The last stretch of a robot hand's thumb is smooth aluminium, and things slip off it. Give it a grip surface.

The place is a flat face 17 mm wide and 18.8 mm long. Its edges along the length are square; at the inner end the thumb bends and another pad begins beyond the bend. When the hand pinches something, two fingertips, one to each side of the thumb, press it against this face. Reckon with 10 N to hold a 1 kg object. There is room for about 3 mm of thickness. The pad wears, so it must be easy to replace, with no holes in the thumb. Used indoors, on clean goods. One on each thumb, 40 a year.

Friction is the whole job, and rubber gives it. With no holes allowed, the pad is glued, and it peels off when worn.

I cut it by laser from 1.5 mm sheet, half of the room there is. That is thick enough to settle round an edge, and thin enough not to roll sideways under the load. Spread over the pad, 10 N is only 10 / (14 x 16) = 0.045 MPa, so soft rubber will do.

The pad is 14 x 16 mm. That leaves 1.5 mm of bare metal along both sides, 1.7 mm at the outer end and 1.1 mm at the bend, so no edge of rubber overhangs where an object could catch and lift it, and it doesn't touch the next pad at the bend. The corners are rounded to 2 mm for the same reason: a square corner is where peeling starts.

The part in FreeCAD (millimetres):

```python
"""Nail pad."""

import FreeCAD as App
import Part
from FreeCAD import Vector

THUMB_W = 17
PAD_T = 1.5
BLADE_PADS = (28, 16)

w = THUMB_W - 3
length = BLADE_PADS[1]

part = Part.makeBox(w, length, PAD_T, Vector(-w / 2, -length / 2, 0))
corners = [e for e in part.Edges if e.BoundBox.ZLength > PAD_T / 2]

result = part.makeFillet(2, corners)
Part.show(result)
```
